- Two of these, one from each side, carry a spring balancer that swings up to 22° either way behind a robot's shoulder: 600 a year.
- Bracket: a boss 104 mm across and 39 thick, bored 46, with four M8 threads on a 72 circle in its outer face. That face is the datum.
- Balancer: a bronze bush of 36 bore and 24 length, whose collar begins 42 inside the datum. It has a grease groove centred 8.25 from that end and an O-ring's groove centred 3.75 from it, each 2.5 wide.
- The pair also keeps the balancer from drifting sideways.
- Each carries half of 27 kN, rising and falling with every move.
- The bush must be greased from outside, with the balancer in place.
- They go in last, from outside.

Going in from outside calls for a stepped pin with a flange: 36 mm journal, 46 mm seat, 100 mm flange. All of it is turned from 42CrMo4, journal and seat in one chucking so that they share an axis. The journal is hardened and both are ground, since it rocks in bronze under load.

- Pressure on the bush is 13,500 / (36 x 24) = 16 MPa over its full length. Its two grooves leave 19 mm to bear, which makes it 13,500 / (36 x 19) = 20 MPa.
- The load acts 12 mm from the step, so bending there is 13,500 x 12 / 4,580 = 35 MPa.
- The seat is 41.8 long. Its shoulder stops 0.2 mm short of the bush's collar and so locates the balancer sideways.
- Four M8 heads sink into the 12 mm flange.
- An M8 nipple thread leads to a 6.8 mm bore and a 2.5 mm cross hole, which meets the bush's groove.

The model, in CadQuery:

```python
"""Trunnion pin. z = 0 is the flange's outer face and z runs in toward the balancer; the bracket's outer face, the datum, lies at z = 12."""

import cadquery as cq

LEAD_IN = 0.5  # chamfer on bores, spigots and shaft ends
PLAY = 0.04  # off the diameter of pilots and slip fits
CLEARANCE = {8: 9}
COUNTERBORE = {8: 15}

TRUNNION_OUT = 190
TRUNNION_BOSS = 104
TRUNNION_D = 46
BARREL_BOSS = 146
JOURNAL_D = 36

GREASE_GROOVE = (JOURNAL_D + 2, 7, 2.5)
JOURNAL_Z, NIPPLE = 12 + TRUNNION_OUT - BARREL_BOSS - 2.2, 8
GREASE_Z = JOURNAL_Z + GREASE_GROOVE[1] + GREASE_GROOVE[2] / 2

# flange, trunnion and journal
pin = (
    cq.Workplane("XY")
    .circle((TRUNNION_BOSS - 4) / 2)
    .extrude(12)
    .edges("%CIRCLE")
    .chamfer(LEAD_IN)
    .faces(">Z")
    .workplane(origin=(0, 0, 0))
    .circle((TRUNNION_D - PLAY) / 2)
    .extrude(JOURNAL_Z - 12)
    .faces(">Z")
    .edges()
    .chamfer(LEAD_IN)
    .faces(">Z")
    .workplane(origin=(0, 0, 0))
    .circle((JOURNAL_D - 0.06) / 2)
    .extrude(24)
    .faces(">Z")
    .edges()
    .chamfer(LEAD_IN)
)

# clearance holes for the flange screws, heads sunk
pin = (
    pin.faces("<Z")
    .workplane(origin=(0, 0, 0))
    .polarArray(72 / 2, 45, 360, 4)
    .cboreHole(CLEARANCE[8], COUNTERBORE[8], 8)
)

# grease bore, tapped for the nipple; threads are plain, at their major diameter
bore_d, bore_depth = 6.8, GREASE_Z + 2
grease_bore = (
    cq.Workplane("XZ")
    .polyline([
        (0, 0),
        (NIPPLE / 2, 0),
        (NIPPLE / 2, 10),
        (bore_d / 2, 10),
        (bore_d / 2, bore_depth),
        (0, bore_depth + 0.3 * bore_d),
    ])
    .close()
    .revolve(360, (0, 0, 0), (0, 1, 0))
)

# cross hole from the grease bore to the journal
cross_hole = (
    cq.Workplane("YZ", origin=(0, 0, GREASE_Z))
    .circle(2.5 / 2)
    .extrude(JOURNAL_D / 2 + 0.5)
)

result = pin.cut(grease_bore).cut(cross_hole)
```
